- Keeps apart the inner rings of two ball bearings on which a robot's wrist tilts, so that the axle's end screws can be tightened hard without loading the balls.
- Datum: middle plane. Bearings are 15 × 32 × 9 mm. The wrist's shoulders for the outer rings stand at ±12.95 mm; the inner rings must rest at ±13 mm.
- The inner rings' faces reach 20.4 mm diameter.
- Between the bearings is a 26 mm hole, which turns round this part.
- The 15 mm axle is pushed through last, when this part can no longer be seen or reached.
- The end screws squeeze with about 9 kN.
- 20 a year.

Length is what counts: 26 mm between faces, so the inner rings stop before the outer ones reach their shoulders. I turn the tube and face it to length in the second set-up.

It is 19 mm outside, within the rings' faces, and 15.2 mm inside, so the axle slides through. Under 9 kN the wall of 102 mm² sees 88 MPa, and the chamfered end faces about 150. Aluminium 7075-T6 takes that with a good margin. The tube shortens by 9,000 × 26 / (71,000 × 102) = 0.03 mm, less than the 0.1 mm of float in the wrist.

A collar in the middle, 25.4 mm across and 2 mm wide, holds the loose tube central in the 26 mm hole. Without it the tube would drop and block the axle.

CAD program (CadQuery, mm):

```python
"""Pitch tube."""

import cadquery as cq

EDGE = 0.5
PITCH_LAND = 13  # from the middle plane to the bearings of the pivot
bore_, outside, collar, half = 15, 19, 25.4, PITCH_LAND  # it takes the end screws' pull past the balls; the collar centres it for its pin

result = (
    cq.Workplane("XY")
    .cylinder(2 * half, outside / 2)
    .union(cq.Workplane("XY").cylinder(2, collar / 2))
    .faces(">Z")
    .workplane(origin=(0, 0, half))
    .hole(bore_ + 0.2)
    .faces("<Z or >Z")
    .edges(cq.selectors.RadiusNthSelector(0))
    .chamfer(EDGE)
    .faces("<Z or >Z")
    .edges(cq.selectors.RadiusNthSelector(-1))
    .chamfer(0.3)
)
```
